We need a cover for the infrared distance sensor that lets a cleaning robot follow walls. It closes an opening in the bumper and must lie flush with it.

Datum: robot centre, on the floor. The bumper's outer face is a cone round that centre, radius 175 mm at 22.3 high and 174.4 at 75.7; its wall is 2.3 thick. The opening faces right, centred 36 ahead and 62 high. It measures 30.2 × 12.2 with 3 mm corners at 178 from the centre, and narrows inward by 0.6° a side. The sensor's two lenses look out at 31 and 41 ahead, 62 high, and end 160 to the right. The bumper moves back 4 mm when it hits something.

Furniture scrapes along the face at 0.3 m/s. The sensor should not be visible from outside. 150,000 a year.

The part has to pass infrared, hide the sensor and follow a curved wall. Black, infrared-clear PC does the first two and survives scraping; injection moulding gives the curve.

The pane stands 2.3 mm deep in the opening, as deep as the bumper's wall, and its outside is cut from the same cone. It therefore lies flush and offers no edge to catch on furniture. It is nominally 29.8 × 11.8 mm and tapers outward, which leaves 0.1 to 0.3 mm a side in the opening.

Behind the wall a flange, 1.2 mm thick and nominally 34 × 16, laps the opening by about 2 mm all round. It is a full plate that also covers the pane's back, so the sensor looks through 3.5 mm of PC. The window goes in from inside and cannot fall out. The flange also gives about 180 mm² for glue, which has to take any push inward. Pane and flange both stay clear of the lenses through the bumper's 4 mm of travel.

The part in OpenSCAD (millimetres):

```openscad
// Side window.

$fn = 96;

WALL = 2.0;
FRAME = 3.0;  // wall of the chassis and the top shell
PLAY = 0.3;  // between mouldings that move
RADIUS = 175;
TOP = 79;
RIM = 18;  // lower edge of the side wall
LEAN = 0.6;  // the side wall's draft, in mm over its height
STRIP = RIM + WALL + PLAY;  // underside of the bumper strip
BUMPER_TOP = TOP - FRAME - PLAY;
EYE_Z = 62;  // window for the wall sensor
SIDE_EYE_Y = 36;
EYE_SIZE = [30, 12];
eps = 0.1;

// A pad with corners of radius r, upright on the x axis; it narrows from start to end by the draft.
module drafted_pad(at, size, r, start, end, angle) {
    length = end - start;
    translate([start, 0, 0])
        rotate([90, 0, 90])
            hull()
                for (x = [-1, 1], y = [-1, 1])
                    translate([at[0] + x * (size[0] / 2 - r), at[1] + y * (size[1] / 2 - r), 0])
                        cylinder(h = length, r1 = r, r2 = r - length * tan(angle));
}

// The part of the bumper's leaning wall around the window, between two depths under its face.
module bumper_wall(outer, inner) {
    rotate_extrude(angle = 30, $fn = 720)
        polygon([
            [RADIUS - outer, STRIP + WALL],
            [RADIUS - outer - LEAN, BUMPER_TOP],
            [RADIUS - inner - LEAN, BUMPER_TOP],
            [RADIUS - inner, STRIP + WALL]
        ]);
}

module layer(outer, inner, grow) {
    intersection() {
        bumper_wall(outer, inner);
        drafted_pad([SIDE_EYE_Y, EYE_Z], [EYE_SIZE[0] + grow, EYE_SIZE[1] + grow], 3, 160, 178, 0.6);
    }
}

// the pane, and its flange behind the wall
union() {
    layer(0, 2.3 + eps, -0.2);
    layer(2.3, 3.5, 4);
}
```
